Cross members under a conveyor belt tie two side plates together, 372 mm apart, and support the 1.5 mm sheet on which the belt slides. The plates have countersunk M6 holes 10 mm below the sheet's underside. The sheet's flanges hang beside the outermost members, from bends of 1.5 mm inner radius, with 4.5 mm holes at mid-length and 150 mm to each side, also 10 mm down. A guide rib on the belt, 6 mm wide, runs across the member 167 mm from mid-length and reaches 2.5 mm below the sheet's underside. A 50 kg parcel may bear on one member alone. Four go into each of two conveyors, so 300 robots a year take 2,400.

Taken as freely supported, a member with 490 N at its middle bends with 490 x 372 / 4 = 45.6 N m. A 20 mm square bar has a modulus of 1,333 mm³, so the stress is 34 MPa, and it sags by 0.6 mm. A 15 mm bar would sag by 1.8 mm. The 20 mm section also puts the screws on its axis, 10 mm below the sheet.

Square bar from stock has almost sharp corners, which would foul the sheet's bends. The bar is therefore extruded to order in aluminium 6063-T6 with corners of 2 mm radius, some 900 m a year, and the part only has to be sawn, notched and drilled. Each end has an M6 thread 16 mm deep. The length of 372 mm sets the distance between the side plates.

Three M4 threads go right through the bar for the sheet's flanges. All members have them, though only the outermost need them, so there is one part to stock. The notch for the belt's rib is 10 mm wide and 3.5 mm deep, which leaves 2 mm on each side and 1 mm below.

The model, in build123d:

```python
"""Bed bar. x runs along it from mid-length and z is up; the origin is on its axis, 10 mm below the sheet's underside."""

from build123d import *

PITCH = {3: 0.5, 4: 0.7, 5: 0.8, 6: 1.0, 8: 1.25, 12: 1.75}  # ISO metric coarse threads
SHEET = 1.5
BELT_X = (19, 385)
INNER_X = 16
OUTER_X = 388
BAR = 20
BED_SCREW_X = (-150, 0, 150)
GUIDE_IN = 16
GROOVE = (8, 5)
BELT_MID = sum(BELT_X) / 2
GUIDE_X = BELT_X[1] - GUIDE_IN
HANGING = (Align.CENTER, Align.CENTER, Align.MAX)
UP = (0, 0, 1)
BOTH = (-1, 1)


def at(x, y, z, way=UP):
    """A place whose z points the given way: out of a hole, toward a screw's head."""
    return Plane((x, y, z), z_dir=way).location


def holes(places, d, depth):
    with Locations(*places):
        Cylinder(d / 2, depth, align=HANGING, mode=Mode.SUBTRACT)


def blind_threads(places, d, depth):
    """Tapped to depth; the core is drilled three pitches deeper."""
    holes(places, d, depth)
    holes(places, d - PITCH[d], depth + 3 * PITCH[d])


def block(x, y, z, mode=Mode.ADD):
    """A box between pairs of coordinates."""
    with Locations((sum(x) / 2, sum(y) / 2, sum(z) / 2)):
        Box(abs(x[1] - x[0]), abs(y[1] - y[0]), abs(z[1] - z[0]), mode=mode)


NOTCH_X, NOTCH = GUIDE_X - BELT_MID, (GROOVE[0] + 2, GROOVE[1] - SHEET)  # in the bars, for the belt's guide

half = (OUTER_X - INNER_X) / 2
with BuildPart() as part:
    with BuildSketch(Plane.YZ) as section:
        RectangleRounded(BAR, BAR, 2)
    extrude(section.sketch, half, both=True)
    blind_threads([at(s * half, 0, 0, (s, 0, 0)) for s in BOTH], 6, 16)
    holes([at(x, BAR / 2, 0, (0, 1, 0)) for x in BED_SCREW_X], 4, BAR)
    block((NOTCH_X - NOTCH[0] / 2, NOTCH_X + NOTCH[0] / 2), (-BAR, BAR), (BAR / 2 - NOTCH[1], BAR), Mode.SUBTRACT)

result = part.part
```
